All supplies of a robot arm enter through one panel, which closes an opening 216 mm wide in the cast base. From the panel's centre the opening runs from 118 mm below to 126 above, narrowed to 208 mm wide from 42 above, and eight M6 threads surround it: at 124 mm to each side, 132 below, level and 118 above, and on the centre line 132 below and 136 above. It carries a motor connector (cut-out 35 x 112 mm, four M4 screws on 32 x 130 mm) whose 36 mm thick cable outlet points down, two signal sockets and an air inlet with M20 threads, and M8 studs for two inner earth leads and the incoming one. The joint must keep out hose water on a foam gasket; 400 a year.

Nothing here is heavily loaded, so the threads and the seal decide. A laser-cut S235 plate of 276 x 290 x 6 mm overlaps the opening all round for the gasket. Its 6 mm gives the M4 threads one and a half diameters, so the motor connector needs no nuts behind.

That connector sits top right, 84 mm off centre. The three 21 mm holes for sockets and air stand further left and lower, which leaves the way below its hood free for the thick cable.

Each inner earth lead has its own stud hole, so loosening one doesn't open the other. The incoming lead goes on one of these two studs under a second nut, so fitting it loosens no inner lead. Both faces round these holes are spot-faced 20 mm across and 0.3 mm deep, and masked when the panel is powder-coated, since paint would insulate the joint. Tumbling breaks the cut edges first.

CAD program (FreeCAD, mm):

```python
"""Connector panel, drawn lying on its inner face; seen from outside, x runs right and y up from its centre."""

import FreeCAD as App
import Part
from FreeCAD import Vector

CLEAR = {3: 3.4, 4: 4.5, 5: 5.5, 6: 6.6, 8: 9, 10: 11, 12: 13.5, 16: 17.5, 20: 21, 24: 25}
PANEL_W, PANEL_H, PANEL_T = 276, 290, 6
CORNERS = [(1, 1), (-1, 1), (-1, -1), (1, -1)]


def grid(w, h, centre=(0, 0)):
    return [(centre[0] + i * w / 2, centre[1] + j * h / 2) for i, j in CORNERS]


def prism(w, h, r, thickness, centre=(0, 0)):
    """A block centred in x and y, with its upright edges rounded."""
    block = Part.makeBox(w, h, thickness, Vector(centre[0] - w / 2, centre[1] - h / 2, 0))
    return block.makeFillet(r, [e for e in block.Edges if e.BoundBox.ZLength > thickness / 2])


def drills(d, spots, z, depth):
    """Cylinders that reach from z up by depth."""
    return [Part.makeCylinder(d / 2, depth, Vector(x, y, z)) for x, y in spots]


PANEL_SCREWS = [(x, y) for x in (-124, 124) for y in (-132, 0, 118)] + [(0, -132), (0, 136)]


def make_plate(shape, thickness, holes=(), windows=()):
    """A laser-cut plate; holes are (diameter, places)."""
    cutters = [prism(w, h, r, thickness, at) for w, h, r, at in windows]
    for d, where in holes:
        cutters += drills(d, where, 0, thickness)
    return prism(*shape, thickness).cut(cutters)


POWER_AT, DATA_AT, TOOL_AT, AIR_AT = (84, 68), (36, -52), (36, -94), (-12, -52)  # the way below the hood stays free for its cable
EARTH_AT, EARTH_SPOT = [(-56, -94), (-12, -94)], 0.3
EARTH_FACES = [c for z in (0, PANEL_T - EARTH_SPOT) for c in drills(20, EARTH_AT, z, EARTH_SPOT)]
POWER_SCREWS = drills(4, grid(32, 130, POWER_AT), 0, PANEL_T)
POWER_WINDOW = (35, 112, 3, POWER_AT)
CONNECTOR_PANEL = ((PANEL_W, PANEL_H, 8), PANEL_T, [(CLEAR[6], PANEL_SCREWS), (21, [DATA_AT, TOOL_AT, AIR_AT]), (CLEAR[8], EARTH_AT)], [POWER_WINDOW])

panel = make_plate(*CONNECTOR_PANEL)
panel = panel.cut(POWER_SCREWS + EARTH_FACES)

result = panel
Part.show(result)
```
